- Lies between a keypad's circuit board and its rubber mat, and keeps 26 loose steel domes on their contact pads. Positions (u,v) are in mm in the plane of the board.
- Board outline: (−43,107) (−43,195) (−100,195) (−206,172) (−206,18) (−168,18) (−168,107).
- Domes: Ø10, crown 0.36 above the board, not to touch each other electrically. Centres: u −187, v 44/66/88; v 117, u −149 to −59 in steps of 22.5; u −54/−72/−90 with v 137/153/169/185; u −130, v 144/165; four at radius 15 round (−180,149), on both axes.
- Mat: underside 1.0 above the board; Ø3 plungers end 0.56 above it, over the domes' centres.
- Ø5 bosses of the panel reach the board at (−63,128) (−115,129) (−162,130) (−63,161) (−81,178) (−148,163) (−197,166) (−198,108) (−173,77) (−201,55).
- 1,500 a year.

The domes are loose, so something has to hold each one under its plunger and insulate it from the next. A single sheet of PET does both. It is 1.0 mm thick, the distance between board and mat, and is cut with a steel-rule die: every edge goes straight through, so no mould is needed.

Each pocket is 10.4 mm across and leaves a 10 mm dome 0.2 mm all round. The dome can flatten when it snaps, yet its middle stays well under the 3 mm plunger. It cannot climb out either: the plunger stands 0.56 − 0.36 = 0.2 mm above the crown, while the pocket's wall is 1.0 mm high.

Ten holes of 5.4 mm let the panel's 5 mm bosses through to the board. The narrowest webs are at (−173,77) and (−201,55), where 5 − 2.7 = 2.3 mm remains to the edge. The outline follows the board, with 2 mm corner radii, so the sheet can be lined up by its edges when it is stuck down.

CAD program (FreeCAD, mm):

```python
"""Key spacer. Stuck to the key board with acrylic adhesive; each pocket keeps a dome on its pads, under the key's plunger"""

import FreeCAD as App
import Part
from FreeCAD import Vector
from math import cos, radians, sin


def polar(r, angle, centre=(0, 0)):
    return centre[0] + r * cos(radians(angle)), centre[1] + r * sin(radians(angle))


SCREEN = (-104, 58)
KEYS = [  # place, width, height
    *[(-187, 44 + 22 * k, 17, 12) for k in (2, 1, 0)],
    *[(SCREEN[0] + 22.5 * k, 117, 15, 8) for k in range(-2, 3)],
    *[(-54 - 18 * i, 137 + 16 * j, 13, 10) for j in range(4) for i in range(3)],
    *[(-130, v, 17, 12) for v in (144, 165)],
    *[(*polar(15, 90 * k, (-180, 149)), *((10, 14) if k % 2 else (14, 10))) for k in range(4)],
]
KEY_OUTLINE = [(-43, 107), (-43, 195), (-100, 195), (-206, 172), (-206, 18), (-168, 18), (-168, 107)]
KEY_SCREWS = [(-63, 128), (-115, 129), (-162, 130), (-63, 161), (-81, 178), (-148, 163), (-197, 166), (-198, 108), (-173, 77), (-201, 55)]
KEY_PLACES, BOSS_HOLE = [key[:2] for key in KEYS], 5.4
DOME_D = 10
DOME_PLAY = 0.4
KEY_SPACER_T = 1


def prism(points, z0, z1, r=0):
    outline = Part.makePolygon([Vector(x, y, z0) for x, y in points + points[:1]])
    solid = Part.Face(outline).extrude(Vector(0, 0, z1 - z0))
    if r:
        upright = [e for e in solid.Edges if abs(e.CenterOfMass.z - (z0 + z1) / 2) < 1e-6]
        solid = solid.makeFillet(r, upright)
    return solid


def posts(places, d, z0, z1):
    return [Part.makeCylinder(d / 2, z1 - z0, Vector(x, y, z0)) for x, y in places]


p = prism(KEY_OUTLINE, 0, KEY_SPACER_T, r=2)
p = p.cut(posts(KEY_PLACES, DOME_D + DOME_PLAY, 0, KEY_SPACER_T))
p = p.cut(posts(KEY_SCREWS, BOSS_HOLE, 0, KEY_SPACER_T))

result = p
Part.show(result)
```
